- 2.6 million a year: 13 in each of 200,000 wheel-hub bearings.
- Rolls between two hardened raceways and passes the wheel load from one to the other, in grease at up to 120 °C.
- Datum: the apex on the bearing axis that both raceways share. Half-angles are 7.30° inside and 11.31° outside.
- Large end runs against a rib on the inner ring. The rib's face is a hollow cone, 7.7° off square to the bearing axis, ground from radius 18.45 to 20.75 mm; at radius 19.74 it lies 141.62 mm from the apex.
- The inner raceway ends in a groove 0.8 mm wide at that rib.
- A second rib, radius 17.5 mm, faces the small end 128.85 mm from the apex.
- Cage window: from 130.2 to 143.18 mm from the apex along the roller's axis.
- Worst load: 17.3 kN across the roller, 1.2 kN on its large end.

Two raceways 4° apart with one apex fix the taper at 4.0° included. The window and the ribs leave room for a length of 12.6 mm, and the large end comes out at 10 mm across.

At this volume the blank is cold-headed from 100Cr6 wire; the taper helps it leave the die. It is tumbled, hardened, then ground and superfinished on the flank and large end.

Straight flanks would load their ends hardest. Only the middle 6 mm is straight; beyond it the flank falls away on R270, by 0.011 to 0.014 mm where the corners begin. Under 17.3 kN the ends will still peak, which needs a test.

A flat large end would meet the rib with its corner, so it is a sphere of R122 that touches near the middle of the rib's face. A recess 4.5 mm across and 0.5 mm deep keeps the centre away from the wheel. The large corner is R0.8, as wide as the groove. The small end clears its rib by about 0.4 mm and stays as headed, with R0.6 corners.

The model, in CadQuery:

```python
"""Roller. The origin is the middle of the large end, before the recess is cut; Z runs along the roller's axis
toward the small end, and the apex lies at Z = 143."""

from math import atan, degrees, radians, tan
import cadquery as cq

ROLLER_D = 10
ROLLER_LENGTH = 12.6
ROLLER_R, HEEL_R = 0.6, 0.8  # corners of the small and the large end
REACH = 143  # from the apex to the large ends
ROLLER_END_R = 122  # the large end is a sphere of 0.85 of the reach
LAND, CROWN_R = 6, 270  # straight in the middle, the flank falls 0.02 toward each end, before the corners are rounded, to ease the load there
RECESS_D, RECESS_FLOOR_D, RECESS_DEPTH = 4.5, 3, 0.5  # in the large end
ROLLER_TAPER = degrees(atan(ROLLER_D / 2 / REACH))


def roller_radius(z):
    return (REACH - z) * tan(radians(ROLLER_TAPER))


def on_flank(z):
    """The point at height z on a roller's crowned flank."""
    past_land = max(abs(z - ROLLER_LENGTH / 2) - LAND / 2, 0)
    return roller_radius(z) - past_land ** 2 / (2 * CROWN_R), z


def dome(r):
    """Height of a roller's large end at radius r."""
    return ROLLER_END_R - (ROLLER_END_R ** 2 - r ** 2) ** 0.5


def corner(point):
    return cq.selectors.NearestToPointSelector((*point, 0))


ROLLER_LARGE, ROLLER_SMALL = on_flank(dome(ROLLER_D / 2)), on_flank(ROLLER_LENGTH)
LAND_LOW, LAND_HIGH = on_flank((ROLLER_LENGTH - LAND) / 2), on_flank((ROLLER_LENGTH + LAND) / 2)

outline = (
    cq.Workplane("XY")
    .moveTo(0, 0)
    .radiusArc(ROLLER_LARGE, -ROLLER_END_R)
    .radiusArc(LAND_LOW, -CROWN_R)
    .lineTo(*LAND_HIGH)
    .radiusArc(ROLLER_SMALL, -CROWN_R)
    .lineTo(0, ROLLER_LENGTH)
    .close()
)
section = (
    cq.Sketch()
    .face(outline.val())
    .vertices(corner(ROLLER_LARGE))
    .fillet(HEEL_R)
    .reset()
    .vertices(corner(ROLLER_SMALL))
    .fillet(ROLLER_R)
    .reset()
)
recess = cq.Solid.makeCone(RECESS_D / 2, RECESS_FLOOR_D / 2, RECESS_DEPTH)

roller = (
    cq.Workplane("XZ")
    .placeSketch(section)
    .revolve(360, (0, 0, 0), (0, 1, 0))
    .cut(recess)
)

result = roller
```
